This upright carries a robot arm in a kitchen, between a 9.5 mm floor plate and a 15 mm top plate that is 184 mm wide, leans 45° to the front and is welded inside the upright's mouth; the top plate's upper face crosses the upright's middle line 1,000 mm above the floor and must stay free for facing after welding. The arm bends it with up to 400 Nm, and a 10 kg load 1.45 m from its middle may tilt the top by no more than 0.1 mrad. A hand must reach a cable socket in the top plate's hole, whose mouth lies 964 mm up and 12 mm ahead of the middle, from the side toward the wall, where the cable also leaves low down through a grommet for a 40 mm hole. A 1.9 mm sheet cover of 136 x 166 mm shuts the hand's way in with four M3 screws, 116 mm apart across and 146 mm apart in height; a few uprights are made at a time.

The tilt limit governs, not strength. A square steel tube of 190.9 x 3 mm with rounded corners has a second moment of 13.1 million mm⁴. The 10 kg load makes 142 Nm, which tilts the top by 142,000 x 990 / (210,000 x 13.1 million) = 0.051 mrad, without the hatch. At 400 Nm the stress is 3 MPa. Its bore of 184.9 mm takes the top plate's width, but not its square corners: folding rounds the bore's corners by about 3 mm, and they would foul a square plate by 0.8 mm. The top plate's designer is asked to chamfer the plate's four upright corners by 3 mm, which leaves the weld at most 1.3 mm to fill there.

Tube of this size isn't stocked: the nearest rolled squares are 180 and 200 mm, and neither suits the top plate. The upright is folded from 3 mm sheet as two channels, welded down the front and back and ground flush, in the mouth too. A 2.8 mm wall would meet the tilt limit too, but 3 mm is the nearest stock sheet. Round the bore of 184.9 mm it makes the outside 190.9 mm, and only adds stiffness and thread. The designer of the plinth round the upright's foot is asked to open its hole from 191.5 to 191.9 mm, which keeps 0.5 mm of air on each side. The 45° cut lies 2 mm under the top plate's face, so the weld stays below the cutter.

The hand hole is 110 x 140 mm, centred 845 mm up, and ends about 50 mm below the socket. Its 15 mm corners leave metal for four M3 threads, which get 6 turns in the 3 mm wall. The 40 mm cable hole sits 125 mm above the floor in the same face, so one milling set-up does both. Milling leaves the hand hole's edges sharp enough to cut whoever reaches through, so they are broken by 0.3 mm, inside and out.

The model, in CadQuery:

```python
"""Column."""

import cadquery as cq

MOUNT_HEIGHT = 1000
MOUNT_SLOPE = 45
PLATE_SCREW = (3, 8)
COLUMN = 190.9
COLUMN_WALL = 3
FOLD_R = 3  # inside the corners; the top plate needs 3 mm chamfers to pass them
FLOOR_PLATE = 9.53
SEAT_PROUD = 2
HATCH = (110, 140)
HATCH_CORNER = 15
HATCH_AT = (15, 845)
CABLE_EXIT = 40
CABLE_EXIT_HEIGHT = 125
EDGE_BREAK = 0.3  # on both rims of the hand hole


def wall_side(y, z):
    """A workplane on the outside of the column's -X wall."""
    return cq.Workplane(cq.Plane(origin=(-COLUMN / 2, y, z), xDir=(0, -1, 0), normal=(-1, 0, 0)))


tube = (
    cq.Workplane("XY", origin=(0, 0, FLOOR_PLATE))
    .rect(COLUMN, COLUMN)
    .extrude(MOUNT_HEIGHT + COLUMN)
    .edges("|Z")
    .fillet(FOLD_R + COLUMN_WALL)
    .faces("<Z or >Z")
    .shell(-COLUMN_WALL)
)
above_slope = (
    cq.Workplane("XY", origin=(0, 0, MOUNT_HEIGHT))
    .transformed(rotate=(MOUNT_SLOPE, 0, 0))
    .transformed(offset=(0, 0, -SEAT_PROUD))
    .rect(3 * COLUMN, 3 * COLUMN)
    .extrude(2 * COLUMN)
)
hatch = wall_side(*HATCH_AT).rect(*HATCH).extrude(-COLUMN_WALL).edges("|X").fillet(HATCH_CORNER)
cable_exit = wall_side(0, CABLE_EXIT_HEIGHT).circle(CABLE_EXIT / 2).extrude(-COLUMN_WALL)
hatch_threads = (
    wall_side(*HATCH_AT)
    .rect(HATCH[0] + 6, HATCH[1] + 6, forConstruction=True)
    .vertices()
    .circle(PLATE_SCREW[0] / 2)
    .extrude(-COLUMN_WALL)
)

# The hand hole's rims; its short edges through the wall are left out
around_hatch = cq.selectors.BoxSelector(
    (-COLUMN / 2 - 1, HATCH_AT[0] - HATCH[0] / 2 - 1, HATCH_AT[1] - HATCH[1] / 2 - 1),
    (-COLUMN / 2 + COLUMN_WALL + 1, HATCH_AT[0] + HATCH[0] / 2 + 1, HATCH_AT[1] + HATCH[1] / 2 + 1),
)

result = (
    tube.cut(above_slope)
    .cut(hatch)
    .cut(cable_exit)
    .edges(around_hatch)
    .filter(lambda edge: edge.Length() > HATCH_CORNER)
    .chamfer(EDGE_BREAK)
    .cut(hatch_threads)
)
```
